- 900 a year: the link between one planetary stage and the next in a small gearhead.
- Datum: the gearhead's axis and the front face of the planets that drive this part.
- Planets: three, each on a 3.00 mm hardened pin, 6.6 mm from the axis, 120 degrees apart. The pins are held by this part alone.
- Next sun gear: on the axis, with a 3.53 mm ground shank 2.5 mm long. It turns with this part.
- Next stage's planets start 2.7 mm from the datum.
- Ring gear round it: 20.8 mm across the tooth tips.
- Load: 0.38 N m in the slowest position, or 19 N on each pin.
- No bearing: planets and sun centre it. Packed in grease.

Only 2.7 mm lies between one set of planets and the next. The carrier is a plain disc of 2.5 mm, with 0.1 mm of play on each face. At 20.2 mm across it clears the ring's teeth by 0.3 mm all round, so it can float and let the three planets share the load.

The sun's shank presses into a 3.5 mm bore with 0.03 mm of interference; the pins press into 2.98 mm holes. Steel holds such short fits, and 42CrMo4 leaves a good margin at 19 N a pin. There are 3.4 mm of metal between sun bore and pins, and 2 mm outside them.

The disc is turned and its bore reamed. The pin holes are then reamed on the mill about that bore, because their spacing decides how evenly the planets pull.

The model, in build123d:

```python
"""Carrier. Its origin is on the axis in its rear face, 0.1 mm in front of the planets that drive it; +z points to the next stage."""

from build123d import *

LEAD_IN = 0.3
PIN_PRESS = 0.02
FINE_MODULE = 0.4
SUN_TEETH = 12
PLANET_TEETH = 21
THIRDS = (0, 120, 240)
ORBIT_R = FINE_MODULE * (SUN_TEETH + PLANET_TEETH) / 2
PLANET_PIN_D = 3
CARRIER_D, CARRIER_T, SUN_SHANK_D = 20.2, 2.5, 3.5


def half_section(*corners, plane=Plane.XZ):
    """What is revolved into a turned piece: corners (radius, height), with a chamfer as a third number."""
    with BuildSketch(plane) as section:
        with BuildLine():
            Polyline([c[:2] for c in corners], close=True)
        make_face()
        for corner in corners:
            if len(corner) > 2:
                chamfer(vertices().sort_by_distance((*corner[:2], 0))[0], corner[2])
    return section.sketch


with BuildPart() as carrier:
    revolve(half_section((SUN_SHANK_D / 2, 0), (CARRIER_D / 2, 0), (CARRIER_D / 2, CARRIER_T, LEAD_IN), (SUN_SHANK_D / 2, CARRIER_T, LEAD_IN)), Axis.Z)
    with PolarLocations(ORBIT_R, len(THIRDS)):
        Hole((PLANET_PIN_D - PIN_PRESS) / 2)

result = carrier.part
```
